- Cushions the back of a wearer of up to 100 kg against the back plate of a walking exoskeleton. Heights are from the hip axis.
- The plate is 3 mm thick, its front face 105 mm behind the hip axis. It runs from 28 to 478 mm up; below that a narrower part, 152 mm wide, runs on down. The wearer's back should lie 80 to 90 mm behind the axis.
- At 122 mm each side, measured on its rear face, the plate turns forward by 45°. Those wings carry pads as thick as this one.
- Two clamping plates, 52 wide and 70 high, are centred 92 mm each side and 65 up. With their screw heads they stand 8.3 mm proud.
- Seat straps come forward through the plate 17 mm up, 45 mm each side. Their tails, 2 mm thick, run up its front face to 80 mm.
- Shoulder straps are clamped to the plate's front face 456 mm up, 78 mm each side, and turn forward over its top edge. With their clamping plates and screw heads they stand 6.2 mm proud.
- A safety hook needs the plate's opening, 76 mm wide from 433 mm upward.
- Comes off for washing; 50 a year.

The plate's face and the wearer's back leave 15 to 25 mm. I take 20 mm of cloth-faced foam: over the clamping plates' screw heads 20 − 8.3 = 11.7 mm is left to give way, so they need no pockets. Nor do the shoulder straps' fixings, over which 20 − 6.2 = 13.8 mm is left.

It is cut flat, 224 mm wide and 458 high. The width follows from the wings: at a 45° bend the faces of two 20 mm pads on a 3 mm plate meet (20 + 3) × tan 22.5° = 9.5 mm inside the bend, so each side ends 10 mm short of it. The lower edge lies at 20 mm, which covers the plate's edges beside the narrower part by 8 and stays above the seat straps where they come forward; the foam gives way over their tails. The upper edge is level with the plate's, as the shoulder straps turn forward over it. A notch 76 mm wide keeps the hook's opening free. Outer corners have a 6 mm radius.

Glued to the plate, the pad would not come off for washing. So its rear cloth is loop fabric, and in place of the glue I ask the plate's designer for two upright strips of self-adhesive hook tape, 50 mm wide, centred 60 mm each side, from 120 to 370 mm up, which is above the clamping plates and the seat straps' tails. The pad then peels off for washing. Tape and loops add 2 to 3 mm, which brings the pad's face to 82 to 83 mm behind the axis, still within 80 to 90.

The part in FreeCAD (millimetres):

```python
"""Back pad: X runs across from the middle, Y up from the hip axis, and Z backward from the wearer's side (0) to the plate."""

import math
import FreeCAD as App
import Part
from FreeCAD import Vector

SHEET_CORNER = 6  # radius of the pad's outer corners
BACK_T = 3
BACK_HALF = 122
BACK_SPAN = (28, 478)
WING_ANGLE = 45
THROAT_HALF = 38
THROAT_Y = 433
BACK_PAD_T = 20  # cloth-faced foam; the rear cloth is loop fabric, for hook tape on the plate
PAD_OVERHANG = 8


def outline(path):
    """The face within a closed path of corners (x, y, radius)."""
    points, arcs = [Vector(x, y, 0) for x, y, r in path], []
    for k, p in enumerate(points):
        into = (p - points[k - 1]).normalize()
        onward = (points[(k + 1) % len(points)] - p).normalize()
        turn, r = into.getAngle(onward), path[k][2]
        run = r * math.tan(turn / 2)
        middle = p + (onward - into).normalize() * (r / math.cos(turn / 2) - r)
        arcs.append((p - into * run, middle, p + onward * run))
    edges = []
    for k, arc in enumerate(arcs):
        edges.append(Part.Arc(*arc).toShape())
        edges.append(Part.makeLine(arc[-1], arcs[(k + 1) % len(arcs)][0]))
    return Part.Face(Part.Wire(edges))


def both_sides(side):
    """A right side that runs upward, and its mirror image."""
    return [*side, *[(-p[0], *p[1:]) for p in side[::-1]]]


BACK_THROAT = [(THROAT_HALF, BACK_SPAN[1], 2), (THROAT_HALF, THROAT_Y, 8)]
PAD_MITRE = math.ceil((BACK_T + BACK_PAD_T) * math.tan(math.radians(WING_ANGLE / 2)))  # back pad and wing pad each end so far from the bend, where their faces meet

side = [(BACK_HALF - PAD_MITRE, BACK_SPAN[0] - PAD_OVERHANG, SHEET_CORNER), (BACK_HALF - PAD_MITRE, BACK_SPAN[1], SHEET_CORNER), *BACK_THROAT]

result = outline(both_sides(side)).extrude(Vector(0, 0, BACK_PAD_T))
Part.show(result)
```
